We need the driven gear of a right-angle pair in a robot's wrist; it passes the drive to the input shaft of the tool's reducer. One per robot, 1,500 a year.

All distances run from the crossing point of the two axes, along the input shaft. The mate has 20 straight teeth, module 2.5, 11 mm wide, and the ratio is 1 to 1. The shaft begins at 22, is 20.02 mm thick, and has a collar at 44. Two 6 × 6 × 16 keys lie opposite each other, centred at 33 and sunk 3.5 mm. A 0.5 mm shim, chosen at assembly, goes against the collar to set the mesh. The housing widens from Ø44 at the crossing point to Ø84 at 32.

It transmits 41 N m at peak, reversing, up to 2,800 rpm, in grease. The teeth push it toward the collar with about 0.5 kN. We can't grind teeth.

The teeth are set by the mate: 20, module 2.5, straight, on a 45° cone. Straight teeth can be milled on a turned blank. 16MnCr5 is case-hardened afterwards, and only the bore is ground.

A hub of Ø32 runs back to 43.5, where it rests on the shim. Tooth thrust always pushes that way, so the gear needs no screw or nut in front, though the mate leaves room for one up to Ø28. The Ø20 bore is 0.02 mm under the shaft and keeps the gear in place when idle.

Two keyways share the torque. Each key's side sees 2,050 N on 25 mm², or 82 MPa; a single key would see twice that. Over the keyways the hub keeps 3.2 mm of wall. They are broached right through the bore.

CAD program (FreeCAD, mm):

```python
"""Twist mitre gear."""

import math
import FreeCAD as App
import Part
from FreeCAD import Vector

Z = Vector(0, 0, 1)


def polar(r, angle):
    return r * math.cos(math.radians(angle)), r * math.sin(math.radians(angle))


BACKLASH = 0.1
SHIM_T = 0.5
MODULE, TEETH = 2.5, 20
MITRE_FACE = 11
PITCH_R = MODULE * TEETH / 2
CONE = PITCH_R * math.sqrt(2)
KEY_W, KEY_H, KEY_SUNK = 6, 6, 3.5  # DIN 6885 feather key: width, height, and its depth in the shaft


def half_gap(r, teeth):
    """Half the angle of a tooth gap at radius r, in degrees; 20 degree involute. teeth: the equivalent count of a bevel gear."""
    pitch, involute = MODULE * teeth / 2, lambda a: math.tan(a) - a
    base = pitch * math.cos(math.radians(20))
    return math.degrees(math.pi / 2 / teeth + BACKLASH * MODULE / 4 / pitch - involute(math.radians(20)) + involute(math.acos(min(base / r, 1))))


def on_cone(along, height):
    """(r, z) on a mitre gear whose apex is the origin: along the pitch cone from the outer end, and above it, as a tooth tapers."""
    share = 1 - along / CONE
    return share * (CONE + height) / math.sqrt(2), share * (CONE - height) / math.sqrt(2)


def mitre_rim():
    """The turned outline of the toothed rim, from the front face to the back."""
    under = -1.6 * MODULE
    return [on_cone(MITRE_FACE, under), on_cone(MITRE_FACE, MODULE), on_cone(0, MODULE), on_cone(0, under)]


def mitre_gap():
    """A gap at the outer end, as points (across, height over the pitch cone): the middle of its round root, then one flank."""
    teeth = TEETH * math.sqrt(2)
    flank = [polar(CONE + h * MODULE, half_gap(CONE + h * MODULE, teeth)) for h in (-0.85, 0, 1.2)]
    return [(0, -1.25 * MODULE), *[(across, up - CONE) for up, across in flank]]


def gap_wire(share):
    """The outline of a gap, scaled towards the apex."""
    def point(across, height):
        h = height / math.sqrt(2)
        return Vector(PITCH_R + h, across, PITCH_R - h) * share

    root, *flank = mitre_gap()
    left = [point(w, h) for w, h in flank]
    right = [point(-w, h) for w, h in flank]
    return Part.Wire([
        Part.Arc(*left).toShape(),
        Part.LineSegment(left[2], right[2]).toShape(),
        Part.Arc(*right[::-1]).toShape(),
        Part.Arc(right[0], point(*root), left[0]).toShape(),
    ])


T_HUB_Z = 44
END = T_HUB_Z - SHIM_T
SHANK_R, BORE_R = 32 / 2, 20 / 2
CHAMFER = 0.5

# The turned blank, with its apex at the origin
rim = mitre_rim()
profile = [
    (SHANK_R, rim[3][1]),
    (SHANK_R, END - CHAMFER),
    (SHANK_R - CHAMFER, END),
    (BORE_R + CHAMFER, END),
    (BORE_R, END - CHAMFER),
    (BORE_R, rim[0][1]),
] + rim
points = [Vector(r, 0, z) for r, z in profile]
blank = Part.Face(Part.makePolygon(points + points[:1])).revolve(Vector(0, 0, 0), Z, 360)

# Straight teeth that run to the apex; one stands on +x
tool = Part.makeLoft([gap_wire(share) for share in (0.98 - MITRE_FACE / CONE, 1.02)], True, True)
gear = blank.cut([tool.rotated(Vector(0, 0, 0), Z, 360 * (k + 0.5) / TEETH) for k in range(TEETH)])

# Two keyways, opposite each other
reach = BORE_R - KEY_SUNK + KEY_H + 0.3
keyway = Part.makeBox(2 * reach, KEY_W, T_HUB_Z - 17, Vector(-reach, -KEY_W / 2, 17))

result = gear.cut(keyway)
Part.show(result)
```
